- Sits on a gearbox's output and drives two chains, one to a front and one to a rear wheel.
- Datum: the shaft's shoulder. From it the shaft is 32 mm across and 33.5 mm long, with a key 10 mm wide and 32 long that stands 3 mm proud. A bolted washer holds the sprocket against the shoulder.
- Chains: ISO 10190 size 525, pitch 15.875, rollers 10.16, 7.94 between inner plates. Plates are 14.7 mm high and 6 mm thick in all on each side.
- Chain centre planes: 3.65 and 30.35 mm from the datum.
- The wheels' sprockets have 28 teeth; the step down must lie between 1.8 and 1.9.
- Peak torque 360 N m, at times all on one chain.
- Runs in an oil-filled case. 80 a year.

Only 15 teeth give a ratio in the range: 28 / 15 = 1.87. The pitch radius is then 38.2 mm, and one chain may pull 360 / 0.0382 = 9.4 kN.

Both rows are cut from one C45 blank, so a single key serves them. It is turned, the teeth are milled and the keyway broached; then it is hardened against roller wear, and the bore is ground to 32.02 mm.

Each row is 7.3 mm wide, to enter the 7.94 mm chain. The body is 34 mm long, 0.5 more than the shaft, so the washer clamps the sprocket and not the shaft.

Between the rows a groove goes down to 58 mm diameter. The chain plates reach in furthest midway between two pins, to a radius of 38.2 × cos 12° − 14.7 / 2 = 30.0 mm, and clear its floor by 1.0. Above the keyway 9.7 mm of steel remains. The key's flank carries 22.5 kN / (32 × 3) = 234 MPa.

The model, in build123d:

```python
"""Drive sprocket. z runs along the shaft from the middle of the sprocket's length, 17 mm from the shaft's shoulder; both ends are alike."""

import math
from build123d import *

def sin(angle):
    return math.sin(math.radians(angle))


def cos(angle):
    return math.cos(math.radians(angle))


def corner_run(points):
    """Lines (start, end) and arcs (start, middle, end) round closed corners. A corner's third number is a radius, or a chamfer if negative."""
    corners = []
    for k, p in enumerate(points):
        here, size = Vector(*p[:2]), p[2] if len(p) > 2 else 0
        back, on = ((Vector(*q[:2]) - here).normalized() for q in (points[k - 1], points[(k + 1) % len(points)]))
        half = back.get_angle(on) / 2
        if size > 0:
            leg = size * cos(half) / sin(half)
            corners.append((here + back * leg, here + (back + on).normalized() * (size / sin(half) - size), here + on * leg))
        else:
            corners.append((here - back * size, here - on * size))
    run = [part for k, corner in enumerate(corners) for part in (corner, (corner[-1], corners[(k + 1) % len(corners)][0]))]
    return [part for part in run if (part[0] - part[-1]).length > 1e-5]


def outline(points, plane=Plane.XY):
    """A sketch inside closed corners."""
    if sum(a[0] * b[1] - a[1] * b[0] for a, b in zip(points, [*points[1:], points[0]])) < 0:
        points = points[::-1]
    return plane * Face(Wire([Edge.make_line(*part) if len(part) == 2 else Edge.make_three_point_arc(*part) for part in corner_run(points)]))


def box_outline(x0, x1, y0, y1, radius=0, plane=Plane.XY):
    return outline([(x0, y0, radius), (x1, y0, radius), (x1, y1, radius), (x0, y1, radius)], plane)


def half_section(profile, plane=Plane.XY):
    """The sketch of a round piece about the plane's normal, from corners (diameter, height)."""
    return outline([(p[0] / 2, *p[1:]) for p in profile], Plane(plane.origin, plane.x_dir, -plane.y_dir))


def groove(diameter, floor, start, end):
    return [(diameter, start), (floor, start), (floor, end), (diameter, end)]


DRIVE_TEETH = 15
WHEEL_TEETH = 28
IDLER_TEETH = 10
CHAIN_PITCH = 15.875
ROLLER_D = 10.16
TOOTH_W = 7.3
SPROCKET_L = 34
GEARBOX_SHAFT = 32
ROW_BACK = SPROCKET_L / 2 - TOOTH_W
DRIVE_R, WHEEL_R, IDLER_R = (CHAIN_PITCH / 2 / sin(180 / teeth) for teeth in (DRIVE_TEETH, WHEEL_TEETH, IDLER_TEETH))
DRIVE_SPROCKET = [(GEARBOX_SHAFT + 0.02, -17, -0.5), (2 * DRIVE_R + 8, -17, -1), *groove(2 * DRIVE_R + 8, 58, -ROW_BACK, ROW_BACK), (2 * DRIVE_R + 8, 17, -1), (GEARBOX_SHAFT + 0.02, 17, -0.5)]


def turn(profile, plane=Plane.XY, mode=Mode.ADD):
    revolve(half_section(profile, plane), Axis(plane.origin, plane.z_dir), mode=mode)


def level(z):
    return Plane.XY.offset(z)


def tooth_gap(pitch_radius):
    """The corners of one gap between teeth, on +x: a seat for the roller between flanks of 30 degrees."""
    seat, reach = ROLLER_D / 2 + 0.08, 16
    root = pitch_radius - seat / sin(30)
    return [(root, 0, seat), (root + reach, -reach * sin(30) / cos(30)), (root + reach, reach * sin(30) / cos(30))]


profile = DRIVE_SPROCKET
pitch_radius = DRIVE_R
teeth = DRIVE_TEETH
broached = box_outline(0, GEARBOX_SHAFT / 2 + 3.3, -5, 5)

with BuildPart() as piece:
    turn(profile)
    gaps = [outline(tooth_gap(pitch_radius), level(-SPROCKET_L / 2).rotated((0, 0, 360 * k / teeth))) for k in range(teeth)]
    extrude(gaps, SPROCKET_L, mode=Mode.SUBTRACT)
    extrude(broached, SPROCKET_L, both=True, mode=Mode.SUBTRACT)

result = piece.part
```
